Three pivots in a lock box, two in its latch and one in its lid stay, are to share one part. It is fixed to a 3 mm steel carrier with a 4.1 mm hole, and another piece must turn freely on it. Heights are from the carrier's face on the pivot side.
- In the latch: a 3 mm steel link with a 5.3 mm hole turns on it.
- In the stay: a 1 mm washer (5.3 mm hole) and a 2 mm painted sheet (5.5 mm hole) turn on it.
- Total end play: 0.2 to 0.5 mm, paint of 0.08 mm a side included.
- In the stay, the frame stands 5.7 mm from the carrier's face and may not be touched.
- Behind the carrier there are 5 mm free.
- Side load: 150 N, from a hard twist on the lock's knob.
- Must not work loose in a vehicle.
- 12,000 a year.

A screw could shake loose and needs a nut, so this is a shoulder rivet, set once. The shoulder clamps against the carrier and keeps the running gap, provided that the tail is set by orbital riveting, which needs only a fraction of a press's force. A single press stroke would take about 14 kN (28 mm2 of head at 500 MPa), but the shoulder's 19.6 mm2 yields at about 8 kN (400 MPa): it would be squashed and could jam the link.

The shoulder is 5 mm across and 3.4 mm long. That leaves 0.4 mm of play on the link, and about 0.24 mm on washer and painted sheet. The 4 mm tail fills the carrier's hole and is set to a head 6 mm across and 1.2 mm high. In shear, 150 N on its 12.6 mm2 is 12 MPa.

The loose end has a head of 8.5 mm, which overlaps a 5.3 mm hole by 1.6 mm all round. It is only 1.1 mm thick, so it ends 4.5 mm from the carrier and clears the frame by 1.2 mm.

At 12,000 a year it is cold headed from C10C wire, which is soft enough to set, and zinc plated.

CAD program (CadQuery, mm):

```python
"""Rivet. z = 0 is the carrier's face on the pivot side; the pivot points to -z, the tail to +z."""

import cadquery as cq

LATCH_T = 3
RIVET_D, RIVET_TAIL, RIVET_GRIP, RIVET_HEAD, RIVET_SET = 5, 4, 3.4, (8.5, 1.1), (6, 1.2)


def turned(*profile):
    """A round piece about z, from its (radius, z) corners."""
    return cq.Workplane("XZ").polyline(profile).close().revolve(360, (0, 0), (0, 1))


def rivet_profile():
    return [(0, -RIVET_GRIP - RIVET_HEAD[1]), (RIVET_HEAD[0] / 2 - 0.5, -RIVET_GRIP - RIVET_HEAD[1]), (RIVET_HEAD[0] / 2, -RIVET_GRIP - 0.6),
            (RIVET_HEAD[0] / 2, -RIVET_GRIP), (RIVET_D / 2, -RIVET_GRIP), (RIVET_D / 2, 0), (RIVET_TAIL / 2, 0)]


# A shoulder rivet, as set: the pivot of a link or of the stay
r, top = RIVET_SET[0] / 2, LATCH_T + RIVET_SET[1]

result = turned(*rivet_profile(), (RIVET_TAIL / 2, LATCH_T), (r, LATCH_T), (r, top - 0.5), (r - 0.5, top), (0, top))
```
